- The driven one of two parallel plates that form a walking robot's shin and foot.
- Datum: knee axis, y up; the foot's centre is at (0, -172) mm.
- Knee servo's horn: 20 mm disc, centring ring 8 x 1 mm, four M3 threads on a 14 mm circle. Stall torque 2.4 N m.
- The partner plate is 52 mm away, on three M3 rods at (33, 9), (23, -47) and (0, -172) mm, with a nut on each side of each plate.
- The thigh turns between the plates, so this plate may overlap it in side view.
- The hip fork's cheeks lie in the same planes as the two plates, which must miss them. Each cheek has a round end of 20 mm radius about the lift axis; seen from this plate, the knee's travel carries that axis from (-41, 59) to (-30, -65) mm, always 72 mm from the knee.
- A caught foot is pushed 25 N square to the plates, which share it.
- The plate's lower end is the foot and stands on a flat indoor floor.
- It swings with every step, so keep it light.
- For left and right legs, 12 a year.

The sideways push decides this plate. Each plate takes 12.5 N. Nuts hold it at the foot rod and again 125 mm higher, so it bends with about 12.5 x 125 / 2 = 780 N mm. Just above the foot's nut it is 10.5 mm wide, 7 mm³ in 2 mm sheet, which gives 111 MPa. The 5052-H32 yields at about 190.

Laser cutting leaves the outline free. It is wide at the knee, to reach the horn and the rod at (33, 9), and tapers to a round foot of 5 mm radius. A curved window in the head and four drop-shaped holes down the shin take out weight. Two small round holes are spare. The edge toward the hip has to miss the fork's cheek: with the knee fully bent, the cheek's round end comes to x = -10.4 mm and the plate reaches -7.3 mm there, which leaves 3 mm.

The horn's eye is reamed to 8.05 mm, so the ring centres the plate on the servo and the four 3.4 mm screw holes need not. All cuts go straight through, so one plate serves left and right legs.

The model, in build123d:

```python
"""Shin horn plate."""

import math
from build123d import *

PLATE_T = 2
M3_CLEAR = 3.4
HORN_PCD = 14
BEARING_SEAT = 8.05
SHIN, FOOT_R = 172, 5
SHIN_EDGES = [[(0, -SHIN - FOOT_R), (FOOT_R, -SHIN)], [(38, -6)], [(46, 11), (63, 22)], [(13, 51), (-29, 36)], [(-20, 28), (-13, 16)],
              [(-17, 0), (-11, -18)], [(-6, -90), (-FOOT_R, -SHIN)]]
SHIN_WINDOW, SHIN_TIP_R = [[(16, 23), (44, 11)], [(17, 44), (-12, 22)]], 2
SHIN_DROPS = [((14, -24), 7.5, (22, 4)), ((9, -65), 4.5, (16, -79)), ((2, -80), 4.5, (9, -93)), ((3, -126), 4.5, (2, -150))]
DROP_TIP_R = 1.5
SHIN_RODS = [(33, 9), (23, -47), (0, -SHIN)]
SHIN_SPARE_HOLES = [(6, -108), (-2, -44)]
HORN_SCREWS = [Rot(0, 0, angle) * Pos(HORN_PCD / 2, 0) for angle in (0, 90, 180, 270)]


def arc_outline(edges):
    with BuildSketch() as sketch:
        with BuildLine():
            for before, edge in zip([edges[-1], *edges], edges):
                (Line if len(edge) == 1 else ThreePointArc)(before[-1], *edge)
        make_face()
    return sketch.sketch


def drop(head, radius, tip, tip_radius):
    """Two circles and their common tangents."""
    head, tip = Vector(head), Vector(tip)
    along = (tip - head).normalized()
    left, right = (along.rotate(Axis.Z, way * math.degrees(math.acos((radius - tip_radius) / (tip - head).length))) for way in (1, -1))
    return arc_outline([[head - along * radius, head + right * radius], [tip + right * tip_radius], [tip + along * tip_radius, tip + left * tip_radius], [head + left * radius]])


def horn_seat():
    """Four M3 on a 14 mm circle for a 25T disc horn, and the reamed eye for its centring ring."""
    with BuildSketch() as sketch:
        Circle(BEARING_SEAT / 2)
        with Locations(*HORN_SCREWS):
            Circle(M3_CLEAR / 2)
    return sketch.sketch


def shin_outline():
    with BuildSketch() as window:
        add(arc_outline(SHIN_WINDOW))
        fillet(window.vertices(), SHIN_TIP_R)
    with BuildSketch() as sketch:
        add(arc_outline(SHIN_EDGES))
        along_x = sketch.vertices().sort_by(Axis.X)
        fillet([along_x[0], along_x[-1]], SHIN_TIP_R / 2)
        add(window.sketch, mode=Mode.SUBTRACT)
        for head, radius, tip in SHIN_DROPS:
            add(drop(head, radius, tip, DROP_TIP_R), mode=Mode.SUBTRACT)
        with Locations(*SHIN_RODS, *SHIN_SPARE_HOLES):
            Circle(M3_CLEAR / 2, mode=Mode.SUBTRACT)
    return sketch.sketch


with BuildPart() as plate:
    extrude(shin_outline(), PLATE_T, dir=(0, 0, 1))
    extrude(horn_seat(), PLATE_T, mode=Mode.SUBTRACT)

result = plate.part
```
